- Puts a satellite compass on top of a thin mast, clear of a drone's motor currents.
- Datum: centre of the mast's upper end.
- Mast: plain round tube, 8 mm outside, no holes or thread.
- Compass: 45 g puck, 68 mm across, with a flat plastic base 60 mm across and no screw holes. It sits square to the mast.
- The compass lead, 3 mm thick, leaves the base 15.5 mm from the centre and runs down beside the mast.
- Nothing magnetic may be near it.
- Rotor wash, engine vibration, rain and sun.
- One per aircraft, 100 a year.

Neither neighbour has a screw hole, so both joints are glued, and the seat's job is to offer enough area for that. PA12 is non-magnetic, light and takes adhesive; printed from powder, it needs no tool.

A socket 18 mm deep slips over the mast. Its 8.5 mm bore leaves 0.25 mm all round for the glue and gives about 450 mm² of bond. The bore is closed by a 4 mm roof, which stops on the mast's end and sets the height.

The top is a flat disc 28 mm across, which ends just where the compass lead comes out. Below it a cone runs down to the sleeve, so the disc's edge is supported and there is no sharp corner for vibration to crack. The sleeve's wall thins to 1.75 mm at its lower end.

The part in FreeCAD (millimetres):

```python
"""Compass seat."""

import FreeCAD as App
import Part
from FreeCAD import Vector


def spun(*points):
    """A profile of (radius, z) revolved about z."""
    corners = [Vector(r, 0, z) for r, z in points]
    face = Part.Face(Part.makePolygon(corners + corners[:1]))
    return face.revolve(Vector(0, 0, 0), Vector(0, 0, 1), 360)


MAST_D = 8

seat = spun((MAST_D / 2 + 0.25, -18), (6, -18), (7, -6), (14, 2), (14, 4), (0, 4), (0, 0), (MAST_D / 2 + 0.25, 0))

result = seat
Part.show(result)
```
